A toothed belt drives the upright shaft that stretches a wafer robot's arm. This is the pulley on that shaft. Heights are measured down from the lower face of the shaft's bearing, against which the pulley stops.

- Bearing: inner ring 40 to 43.8 mm, outer ring from 44.4 mm.
- Shaft: 39.94 mm, with two flats 0.5 mm deep at 17.2 mm, facing 90 and 180 degrees.
- Belt: GT3, 3 mm pitch, 9 mm wide, its middle at 17.2 mm. It comes from a 32-tooth pulley and must give 3:1.
- Above the belt another pulley turns separately. Its bore is 49 mm and its lower face lies at 11.2 mm.
- A fixed face lies at 24.2 mm.
- Home switch: a light beam at radius 50.5 mm in a 3 mm slot centred at 22.7 mm. Light may pass at one angle only, 10.3 degrees.

Peak torque is 4 N m, in both directions. 400 a year.

3:1 from 32 teeth means 96 teeth, 90.9 mm over the tips. I turn the pulley from 6061-T6, with rim, disc and bore in one chucking, then mill the tooth gaps. The toothed rim is 10 mm wide for the 9 mm belt.

A slim hub reaches up to the bearing. At 46 mm it passes through the other pulley's 49 mm bore with 1.5 mm all round. Its last millimetre is 43 mm across, so it presses on the inner ring alone.

That hub is hidden inside the other pulley, so no screw could be reached there. The two M4 set screws go in through the toothed rim instead, straight onto the flats. There 4 N m makes 4 / 0.0195 = 205 N. The access holes cost the teeth beside them up to 4.5 of their 10 mm width.

A disc 104 mm across and 1 mm thick closes the lower side. It runs in the switch's slot with 1 mm on each face, has one 4 mm notch for the light, and keeps the belt from walking off downward.

The model, in CadQuery:

```python
"""Reach pulley. z points up from the lower end of the teeth; the bearing's lower face, from which the brief measures down, lies at z = 22.2."""

import math
import cadquery as cq

CLEAR = {2: 2.4, 2.5: 2.9, 3: 3.4, 4: 4.5, 5: 5.5, 6: 6.6, 8: 9}
BELT_PITCH, BELT_LAND, BELT_TOOTH = 3, 0.38, 1.14  # GT3 3MGT, the positioning profile
TOOTH_TIP_R, TOOTH_FLANK_R, TOOTH_FLANK_SET, TOOTH_CORNER = 0.85, 1.52, 0.61, 0.25  # the 3 mm GT tooth; a flank's centre lies so far beyond its middle
GROOVE_EASE, FACE = 1.35, 10  # a groove has the tooth's form and depth, with radii larger by GROOVE_EASE / teeth, so that the tooth can roll in
INNER_ANGLE = 65
OUTER_ANGLE = 169
HEADING = (INNER_ANGLE + OUTER_ANGLE) / 2 - 180  # the reach line; the blade is parked off it
TEETH = {"motor": 18, "lift": 45, "driven": 72, "spline": 32, "shaft": 96, "shoulder": 56, "elbow": 28, "post": 22, "wrist": 44}
YOKE_W = 24
PULLEY_Z = {"theta": 85.5, "reach": 73.5}  # lower ends of the teeth
HOME_DISC_D, HOME_DISC_T, HOME_NOTCH_W, HOME_NOTCH_R = 104, 1, 4, 49
REACH_HOME = 160  # the inner link's angle from the reach line: nearly drawn back
COLUMN_Z = 95.7
SHAFT_D = 40
SHAFT_FLAT_ANGLES = (90, 180)
REACH_HUB_D = 46
REACH_COLLAR_D = 43
SWITCH_T = 6
SWITCH_TIP = 45.7
SWITCH_BEAM = 2.5


def polar(r, angle):
    return r * math.cos(math.radians(angle)), r * math.sin(math.radians(angle))


def towards(start, end):
    return math.degrees(math.atan2(end[1] - start[1], end[0] - start[0]))


def solve(f, low, high):
    for _ in range(50):
        middle = (low + high) / 2
        low, high = (middle, high) if f(middle) * f(low) > 0 else (low, middle)
    return low


def pitch_r(pulley):
    return TEETH[pulley] * BELT_PITCH / math.tau


def tip_d(pulley):
    return 2 * (pitch_r(pulley) - BELT_LAND)


CENTRE = (0, 0)


def profile(*corners):
    """Half the section of a turned piece, from (diameter, z) corners."""
    return cq.Workplane("XZ").polyline([(d / 2, z) for d, z in corners]).close()


def drill_inward(r, angle, z, d, depth):
    plane = cq.Plane(origin=(*polar(r, angle), z), xDir=(0, 0, 1), normal=(*polar(-1, angle), 0))
    return cq.Workplane(plane).circle(d / 2).extrude(depth)


def groove(pulley):
    """The tooth gap on +x of a 3MGT pulley: a round bottom in which the belt's tooth beds, two flanks, and round corners."""
    tip, ease = tip_d(pulley) / 2, GROOVE_EASE / TEETH[pulley]
    bottom_r, flank_r = TOOTH_TIP_R + ease, TOOTH_FLANK_R + ease
    bottom = cq.Vector(tip - BELT_TOOTH + bottom_r, 0)  # the centres of the three arcs
    flank = bottom + cq.Vector(math.sqrt((flank_r - bottom_r) ** 2 - TOOTH_FLANK_SET ** 2), -TOOTH_FLANK_SET)
    angle = solve(lambda a: (flank - cq.Vector(*polar(tip - TOOTH_CORNER, a))).Length - flank_r - TOOTH_CORNER, 0, 180 / TEETH[pulley])
    low, high = (flank + (centre - flank).normalized() * flank_r for centre in (bottom, cq.Vector(*polar(tip - TOOTH_CORNER, angle))))
    return (
        cq.Workplane("XY")
        .moveTo(tip + 1, 0)
        .lineTo(*polar(tip, angle))
        .radiusArc((high.x, high.y), TOOTH_CORNER)
        .radiusArc((low.x, low.y), -flank_r)
        .threePointArc((tip - BELT_TOOTH, 0), (low.x, -low.y))
        .radiusArc((high.x, -high.y), -flank_r)
        .radiusArc(polar(tip, -angle), TOOTH_CORNER)
        .close()
    )


def grooves(pulley, depth):
    gap = groove(pulley).extrude(depth).val()
    return cq.Workplane("XY").polarArray(0, 0, 360, TEETH[pulley]).eachpoint(lambda loc: gap.moved(loc))


HOME_BEAM = (-(YOKE_W + SWITCH_T) / 2, SWITCH_TIP + SWITCH_BEAM)  # 1.5 inside the disc's edge
NOTCH_ANGLE = towards(CENTRE, HOME_BEAM) - (HEADING + REACH_HOME)


def home_notch():
    """Light passes the disc in the home pose, in which the absolute encoder's zero is set and checked: the inner link stands at REACH_HOME from the reach line."""
    length = 2 * (HOME_DISC_D / 2 - HOME_NOTCH_R) + HOME_NOTCH_W
    return cq.Workplane("XY").center(*polar(HOME_DISC_D / 2, NOTCH_ANGLE)).slot2D(length, HOME_NOTCH_W, NOTCH_ANGLE)


collar, rim = COLUMN_Z - PULLEY_Z["reach"], tip_d("shaft")
pulley = (
    profile((SHAFT_D, -HOME_DISC_T), (HOME_DISC_D, -HOME_DISC_T), (HOME_DISC_D, 0), (rim, 0), (rim, FACE), (REACH_HUB_D, FACE), (REACH_HUB_D, collar - 1),
            (REACH_COLLAR_D, collar - 1), (REACH_COLLAR_D, collar), (SHAFT_D, collar))
    .revolve(360, (0, 0), (0, 1))
    .cut(grooves("shaft", FACE))
    .cut(home_notch().extrude(-HOME_DISC_T))
)
for angle in SHAFT_FLAT_ANGLES:
    pulley = pulley.cut(drill_inward(rim / 2, angle, FACE / 2, 4, 28))
    pulley = pulley.cut(drill_inward(rim / 2, angle, FACE / 2, CLEAR[4], 16))

result = pulley
```
